- Floor of a narrow rack module that hangs from its front panel. 200 a year, indoors.
- Datum: x = 0 centre line, y = 0 panel's back, z = 0 panel's lower edge. Underside at z 19.
- Front panel: M6 studs at x ±15, z 31, with 7.5 mm flanges and 14 mm washers. Between them a lamp, 8 mm body, 12 mm washer.
- Rear panel: front face at y 378, M3 screws at x ±12.5, z 30. Connector flange from z 38.5 up.
- Cover: 54 mm inside, M3 screws each side at z 27, y 24, 189, 354.
- M3 floor screws, flush below, at (x, y): (-7, 41), (-7, 155), (-1.5, 193.5), (-1.5, 254.5), (-1.5, 286.5), (-1.5, 333.5), (13, 283), (11, 264). Spares: (13, 303), (-14.5, 264).
- M4 earth stud, right side, y 338, z 31.5.
- Load: 100 N sideways at y 397.

The side load is the worst: 100 N x 0.397 m = 39.7 N·m, or about 1.3 kN at studs 30 mm apart. A plain front wall would have to carry that through its bottom bend. So the 21 mm side flanges continue as ears behind the wall, and each stud clamps both layers.

It is one blank of 2 mm 5052-H32, laser-cut and folded with 2 mm inside radii, and needs no special tool. The ears stop at x ±8, clear of the lamp's washer. The front wall's 8 mm stud holes locate the chassis on the 7.5 mm flanges.

The rear wall ends at z 36, under the connector flange. Cover and rear screws get holes for clinched nuts: once the cover is on, no hand can hold a loose nut behind its screws. The cover nuts' holes are centred 4 mm above the floor's bend. That leaves 1.8 mm from a hole's edge to the bend, where a hole needs about 4 mm, twice the sheet, to stay round in folding; a nut does not clinch well in an oval hole. So these six are laser-cut at 3 mm only, and drilled to 4.4 mm after folding. The model shows the finished holes, so the blank's cutting file needs them set to 3 mm. Floor holes are countersunk to 6.7 mm.

Local stress at ears and wall corners is estimated above the 193 MPa yield at full side load; this must be tested.

CAD program (CadQuery, mm):

```python
"""Chassis."""

import cadquery as cq

LAMP_Z = 31
CHASSIS_STUDS = [(-15, LAMP_Z), (15, LAMP_Z)]  # each clamps the front wall and a side flange's ear
STUD_HOLE = 8
CASE_W = 56
CASE_L = 378
CASE_BOTTOM = 19
SHEET_T, COVER_T, BEND_R, CORNER_R = 2, 1, 2, 2
BEND = BEND_R + SHEET_T
RELIEF = BEND + 1
CHASSIS_W = CASE_W - 2 * COVER_T
SIDE_TOP, FRONT_TOP, REAR_TOP = 40, 43, 36
SIDE_FRONT = SHEET_T + RELIEF  # the front corner reliefs reach past the ears' bends
EAR_Y, EAR_BOTTOM, EAR_TIP = SHEET_T + 0.1, CASE_BOTTOM + RELIEF, 8  # the ears swing in behind the front wall, and the nuts close the lap
LAMP_CLEAR = 8.6
COVER_SCREW_Z, COVER_SCREW_PITCH = 27, 165
COVER_SCREW_Y = [CASE_L / 2 + k * COVER_SCREW_PITCH for k in (-1, 0, 1)]
CLINCH_HOLE = 4.2
COVER_NUT_HOLE = 4.4  # finished size: laser-cut at 3, drilled after folding, as the floor's bend is near
EARTH_Y = 338
EARTH_Z = 31.5
EARTH_D = 4
FLOOR_HOLE = 4
FLOOR_SINK = 6.7
ROW_X, TRANSFORMER_Y, TRANSFORMER_PITCH, FUSE_Y, FUSE_PITCH = -1.5, 224, 61, 310, 47
BRACKET_HOLES = [(-7, 41), (-7, 155)]
TRANSFORMER_HOLES = [(ROW_X, TRANSFORMER_Y + side * TRANSFORMER_PITCH / 2) for side in (-1, 1)]
FUSE_HOLES = [(ROW_X, FUSE_Y + side * FUSE_PITCH / 2) for side in (-1, 1)]
P_CLIP_HOLE, TAG_HOLE = (13, 283), (11, 264)  # clip of the line wires, tag of the centre tap
SPARE_HOLES = [(13, 303), (-14.5, 264)]
FLOOR_SCREWS = [*BRACKET_HOLES, *TRANSFORMER_HOLES, *FUSE_HOLES, P_CLIP_HOLE, TAG_HOLE]
WALL_SCREWS = [(-12.5, 30), (12.5, 30)]


def section(plane, left, left_top, right, right_top):
    """Section of a folded sheet: a floor with a wall up each side, from its outer sizes."""
    return (
        plane.moveTo(left, left_top)
        .vLineTo(CASE_BOTTOM + BEND)
        .tangentArcPoint((BEND, -BEND))
        .hLineTo(right - BEND)
        .tangentArcPoint((BEND, BEND))
        .vLineTo(right_top)
        .hLine(-SHEET_T)
        .vLineTo(CASE_BOTTOM + BEND)
        .tangentArcPoint((-BEND_R, -BEND_R))
        .hLineTo(left + BEND)
        .tangentArcPoint((-BEND_R, BEND_R))
        .vLineTo(left_top)
        .close()
    )


half = CHASSIS_W / 2

# floor and side flanges
flanges = (
    section(cq.Workplane("XZ", origin=(0, SIDE_FRONT, 0)), -half, SIDE_TOP, half, SIDE_TOP)
    .extrude(-(CASE_L - RELIEF - SIDE_FRONT))
    .edges(">Y and >Z")
    .fillet(CORNER_R)
)

# ears behind the front wall lead a side pull from the flanges into the studs
ear = (
    cq.Workplane("XY", origin=(0, 0, EAR_BOTTOM))
    .moveTo(-half, SIDE_FRONT)
    .vLineTo(EAR_Y + BEND)
    .tangentArcPoint((BEND, -BEND))
    .hLineTo(-EAR_TIP)
    .vLine(SHEET_T)
    .hLineTo(-half + BEND)
    .tangentArcPoint((-BEND_R, BEND_R))
    .vLineTo(SIDE_FRONT)
    .close()
    .extrude(SIDE_TOP - EAR_BOTTOM)
    .edges("|Y and >X")
    .fillet(CORNER_R)
)

# end walls
walls = (
    section(cq.Workplane("YZ"), 0, FRONT_TOP, CASE_L, REAR_TOP)
    .extrude(half - RELIEF, both=True)
    .edges("|Y")
    .filter(lambda e: e.Center().z > LAMP_Z)
    .fillet(CORNER_R)
)

chassis = flanges.union(ear).union(ear.mirror("YZ")).union(walls)

stud_holes = cq.Workplane("XZ").pushPoints(CHASSIS_STUDS).circle(STUD_HOLE / 2).extrude(-EAR_Y - SHEET_T)
lamp_hole = cq.Workplane("XZ").center(0, LAMP_Z).circle(LAMP_CLEAR / 2).extrude(-EAR_Y - SHEET_T)
wall_holes = (
    cq.Workplane("XZ", origin=(0, CASE_L, 0))
    .pushPoints(WALL_SCREWS)
    .circle(CLINCH_HOLE / 2)
    .extrude(SHEET_T)
)
cover_holes = (
    cq.Workplane("YZ")
    .pushPoints([(y, COVER_SCREW_Z) for y in COVER_SCREW_Y])
    .circle(COVER_NUT_HOLE / 2)
    .extrude(CHASSIS_W, both=True)
)
earth_hole = cq.Workplane("YZ", origin=(half, EARTH_Y, EARTH_Z)).circle(EARTH_D / 2).extrude(-SHEET_T)
chassis = chassis.cut(stud_holes).cut(lamp_hole).cut(wall_holes).cut(cover_holes).cut(earth_hole)

# seen from below, y runs backwards
result = (
    chassis.faces("<Z")
    .workplane(origin=(0, 0, CASE_BOTTOM))
    .pushPoints([(x, -y) for x, y in FLOOR_SCREWS + SPARE_HOLES])
    .cskHole(FLOOR_HOLE, FLOOR_SINK, 90)
)
```
